A small coreless motor drives each rotor of a toy quadcopter through one pair of spur gears, and this is the gear on the motor's plain 1 mm shaft. Its mate is an acetal gear of 60 teeth, module 0.3, 20 degree pressure angle and profile shift -0.4, 18.36 mm over the tips and 16.92 mm at the roots, with its teeth made 0.1 mm thinner for backlash. The centres are 10.35 mm apart and may be 0.1 mm off either way; the reduction should be 6.5 to 7. Measured down from the end of the motor's nose, the mate's 1.2 mm rim starts at 0.25 mm and floats 0.15 mm up and down, and the shaft ends at 3.5 mm. Peak torque is 0.87 mN m, and the speed reaches 33,000 rpm. Four go into each craft, 400,000 a year.

With a 60-tooth mate, 9 teeth give 6.67 to 1. So few teeth would be badly undercut at 20 degrees, where the limit is 17, so the profile is shifted by +0.4. This matches the mate's -0.4 and keeps the centres at 10.35 mm. It also leaves 0.55 mm of material between the 1 mm shaft and the tooth roots.

The addendum is 0.95 modules. The tips then clear the mate's roots by 0.135 mm, and the mate's tips clear these roots by 0.12 mm, so neither touches bottom with the centres 0.1 mm too close. That also takes 2 x 0.1 x tan 20 = 0.07 mm of play from the flanks, and the mate's thinner teeth give 0.1 mm, so the pair still turns.

At 0.87 mN m the tooth force is 0.87 / 1.35 = 0.64 N. Over a 1.2 mm face that is about 6 MPa at the root, which moulded nylon carries easily, and nylon runs well against acetal.

The bore is 0.95 mm, a press fit with a lead-in at both ends. The length of 2.5 mm covers nearly the whole of the mate's float and gives the press fit its grip.

CAD program (build123d, mm):

```python
"""Pinion. Its lower end is at z = 0 and z points up to the motor; the upper end sits 0.2 mm below the end of the motor's nose."""

import math
from build123d import *

MODULE, PRESSURE_ANGLE, SHIFT = 0.3, 20, 0.4
PINION_ADDENDUM = 0.95
DEDENDUM = 1.4
PINION_TEETH = 9
PINION_H = 2.5
PRESS = 0.05  # interference in the mouldings
LEAD_IN = 0.3
MOTOR_SHAFT_D = 1


def turned(*points):
    """A solid of revolution about z from the corners (r, z) of its half section."""
    with BuildPart() as part:
        with BuildSketch(Plane.XZ):
            Polygon(*points, align=None)
        revolve(axis=Axis.Z)
    return part.part


def tooth_outline(teeth, shift, addendum, thinner):
    """Teeth whose flanks are arcs close to the involute, the first on the x axis."""
    angle = math.radians(PRESSURE_ANGLE)
    pitch = MODULE * teeth / 2
    base, root, tip = pitch * math.cos(angle), pitch + MODULE * (shift - DEDENDUM), pitch + MODULE * (shift + addendum)
    involute = lambda a: math.tan(a) - a
    half = lambda r: (MODULE * (math.pi / 2 + 2 * shift * math.tan(angle)) - thinner) / (2 * pitch) + involute(angle) - involute(math.acos(min(base / r, 1)))
    edges, step = [], 2 * math.pi / teeth
    for k in range(teeth):
        spot = lambda r, way, turn=0.0: Vector(r * math.cos(k * step + turn + way * half(r)), r * math.sin(k * step + turn + way * half(r)))
        edges += [Edge.make_three_point_arc(*[spot(r, way) for r in (root, (root + tip) / 2, tip)]) for way in (-1, 1)]
        edges += [Edge.make_line(spot(tip, -1), spot(tip, 1)), Edge.make_line(spot(root, 1), spot(root, -1, step))]
    return Face(Wire(edges))


def press_bore(d, length):
    """A hole that is tight on a shaft of d, with a lead-in at both ends."""
    r = (d - PRESS) / 2
    return turned((0, 0), (r + 0.15, 0), (r, LEAD_IN), (r, length - LEAD_IN), (r + 0.15, length), (0, length))


teeth, bore = tooth_outline(PINION_TEETH, SHIFT, PINION_ADDENDUM, 0), press_bore(MOTOR_SHAFT_D, PINION_H)
with BuildPart() as pinion:
    extrude(teeth, amount=PINION_H, dir=(0, 0, 1))
    add(bore, mode=Mode.SUBTRACT)

result = pinion.part
```
